4,000 a year, for the lit top of a magnetic stirrer. It carries a ring of LEDs and the light guide above a turning rotor.

- Datum: rotor axis; z = 0 at the lower faces of four cover bosses.
- Bosses: 7 mm across, at (±55, ±33), M3 thread 7 mm deep.
- LED board: ring 116/104.6 mm, 1.6 mm thick, underside at z = 4.3. Six notches, 3.2 mm wide, reach out to radius 54.2, every 60° from the x axis.
- Guide with films: 104 mm across, z = 5.5 to 8, to be kept centred. A foam ring, 104/96 mm, 3 mm free and 2 mm fitted, presses them up against a mask.
- Rotor with magnets: 74 mm across, top at z = 4. Its bracket reaches z = -7.5.
- Two 1.4 mm leads drop from the board at y = 55.2, 4.2 mm apart, and must leave outward.
- LED heat 2 W; surroundings 5 to 40 °C. No vessel load.

Board and foam each need a set height, and the guide must be centred with them, so one moulded ring does all this. Polycarbonate stays stiff well above 40 °C with 2 W of LEDs beside it, and the passing magnets induce no current in it.

The foam's ledge lies at z = 3.5, which leaves the required 2 mm under the films. The board's shelf is 0.8 mm higher. Six fences rise 3.2 mm from the shelf through the board's notches. They leave 0.3 mm round the guide and stop the board turning. Their tops end 0.5 mm below the mask, so they cannot hold the guide off it.

The 90 mm bore clears the rotor by nearly 8 mm all round. A 2 mm skirt outside it carries four ears, also 2 mm thick. An M3 x 8 screw with a 0.5 mm washer then goes 5.5 mm into the 7 mm thread.

The leads drop through a window in the shelf. Slots 1.1 mm wide in the skirt pinch them and turn them away from the rotor. Every feature draws along the axis, so the mould needs no slides.

The model, in build123d:

```python
"""Light holder. A ledge for the cushion, a shelf for the light board and four ears; z = 0 is the ears' upper face."""

from math import radians, tan
from build123d import *

TOP = 59.5
GLASS_T = 3
MASK_T = 0.5
MASK_Z = TOP - GLASS_T - MASK_T
LIT_D = 90
SHORT_BOSS_Z = 48
HOLDER_HOLES = [(x, y) for x in (-55, 55) for y in (-33, 33)]  # about the rotor's axis
M3_CLEAR = 3.4
DRAFT = 1  # of small moulded features
FILM_T, GUIDE_T = 0.25, 2
GUIDE_D = 104  # the beams of its LEDs merge in the rim that the mask hides
GUIDE_Z = MASK_Z - FILM_T - GUIDE_T
REFLECTOR_Z = GUIDE_Z - FILM_T
CUSHION_FITTED = 2
LEDGE_Z = REFLECTOR_Z - CUSHION_FITTED
HOLDER_D, HOLDER_T, SHELF_Z, EAR_D = 116, 2, 52.3, 10
FENCES, FENCE, FENCE_H, FENCE_PLAY = 6, (1.5, 2.4), 3.2, 0.3
LIGHT_BOARD_BORE = GUIDE_D + 2 * FENCE_PLAY
LIGHT_LEADS_PITCH = 4.2
LIGHT_LEADS_WINDOW = (9, 2.6)
LEAD_SLOT_W, LEAD_SLOT_H = 1.1, 2.5
DOWN = (Align.CENTER, Align.CENTER, Align.MAX)


def slope(angle):
    return tan(radians(angle))


def block(at, z0, z1, size, draft, r=0):
    """A rib, window or notch of that size at z0, that widens by its draft toward z1."""
    grow = abs(z1 - z0) * slope(draft)
    with BuildPart(mode=Mode.PRIVATE) as body:
        for z, more in ((z0, 0), (z1, grow)):
            with BuildSketch(Plane((*at, z))):
                Rectangle(size[0] + 2 * more, size[1] + 2 * more)
                if r:
                    fillet(vertices(), r + more)
        loft(ruled=True)
    return body.part


def lead_slots():
    """They pinch the two leads of the light and turn them away from the rotor."""
    return [block((side * LIGHT_LEADS_PITCH / 2, (HOLDER_D - HOLDER_T) / 2), LEAD_SLOT_H - HOLDER_T, -HOLDER_T, (LEAD_SLOT_W, 2 * HOLDER_T), DRAFT) for side in (-1, 1)]


shelf, ledge = SHELF_Z - SHORT_BOSS_Z, LEDGE_Z - SHORT_BOSS_Z
bore, step, out, lean = LIT_D / 2, LIGHT_BOARD_BORE / 2, HOLDER_D / 2, 0.1
with BuildPart() as holder:
    with BuildSketch(Plane.XZ):
        Polygon((bore, ledge), (bore - lean, ledge - HOLDER_T), (out - HOLDER_T, ledge - HOLDER_T), (out - HOLDER_T + lean, -HOLDER_T),
                (out + lean, -HOLDER_T), (out, shelf), (step, shelf), (step - lean, ledge), align=None)
        fillet(vertices().filter_by(lambda v: v.X > bore and 0 < v.Y < ledge - lean), HOLDER_T / 4)
    revolve(axis=Axis.Z)
    with BuildSketch():
        for x, y in HOLDER_HOLES:
            with Locations((x, y)):
                SlotCenterPoint((-x / 10, -y / 10), (0, 0), EAR_D)
                Circle(M3_CLEAR / 2, mode=Mode.SUBTRACT)
        Circle(out - HOLDER_T / 2, mode=Mode.SUBTRACT)
    extrude(amount=-HOLDER_T)
    with PolarLocations(0, FENCES):  # they centre the guide and key the board
        add(block((step + FENCE[0] / 2, 0), shelf + FENCE_H, ledge, FENCE, DRAFT))
    with Locations((0, out - HOLDER_T - LIGHT_LEADS_WINDOW[1] / 2, shelf)):
        Box(*LIGHT_LEADS_WINDOW, 2 * HOLDER_T, align=DOWN, mode=Mode.SUBTRACT)
    add(lead_slots(), mode=Mode.SUBTRACT)

result = holder.part
```
